A gripper clamps a row of four cartons, 1,120 x 240 mm in plan, from above. This part spreads the force of two cylinders, 1,500 N together, over a foam pad glued beneath it, and it rides on the end of a robot arm. Measured from the midpoint between the cylinders: their feet, 108 x 40 mm, are centred 92 mm to either side, each with two M5 screws 92 mm apart along the row. A stiffening tube, 50 mm wide and 1,200 mm long, lies on top, 55 mm toward the robot, held by twelve M6 screws at 100 mm pitch. Two optical sensors look down at the cartons 290 mm to either side and 10 mm away from the robot; each needs a 24 mm view and two M5 screws 72 mm apart. Two fixed uprights pass 131 mm toward the robot. Build 400 a year.

The plate has to cover the whole row, so it measures 1,280 x 244 mm. That leaves 80 mm over at each end for rows that stand off-centre, and 9 mm to the uprights behind.

Weight at the end of the arm takes away from payload. In 8 mm aluminium the plate weighs about 6.7 kg; steel would weigh almost three times that. The thickness is set by the threads: all screws come from above into tapped holes, and 8 mm gives an M6 enough turns without nuts that would press into the foam.

Alone, 8 mm would be too soft along the row and would sag by about 12 mm at the end cartons. The tube on top carries that bending, and the plate only spreads the force across the cartons' depth.

5052 sheet is laser-cut with the two sensor openings. Threads are drilled and tapped in a jig.

The model, in CadQuery:

```python
"""Press plate. x runs along the row, y toward the robot, and z up from the underside; the midpoint between the cylinders is at x = 0, y = -467."""

import cadquery as cq


def pair(w):
    return [(-w / 2, 0), (w / 2, 0)]


def about(centres, pattern):
    return [(x + a, y + b) for x, y in centres for a, b in pattern]


BEAM_W = 40
LONG_BEAM_L = 800
PRESS_DEPTH = 54
PRESS_X = 92
PRESS_Y = -LONG_BEAM_L / 2 - BEAM_W - PRESS_DEPTH / 2
PRESS_T = 8
PRESS_L = 1280
PRESS_W = 244
PRESS_RIB_Y = PRESS_Y + 55
PRESS_RIB_BOLTS = [(x, 0) for x in range(-550, 551, 100)]
PRESS_FOOT_BOLTS = pair(92)
SENSORS = [(side * 290, PRESS_Y - 10) for side in (-1, 1)]
SENSOR_BOLTS = pair(72)
PRESS_FEET = [(side * PRESS_X, PRESS_Y) for side in (-1, 1)]

result = (
    cq.Workplane("XY", origin=(0, PRESS_Y, 0))
    .box(PRESS_L, PRESS_W, PRESS_T, centered=(True, True, False))
    .edges("|Z")
    .fillet(10)
    .faces(">Z")
    .workplane(origin=(0, 0, 0))
    .pushPoints(SENSORS)
    .hole(24)
    .pushPoints(about(PRESS_FEET, PRESS_FOOT_BOLTS) + about(SENSORS, SENSOR_BOLTS))
    .hole(5)
    .pushPoints(about([(0, PRESS_RIB_Y)], PRESS_RIB_BOLTS))
    .hole(6)
)
```
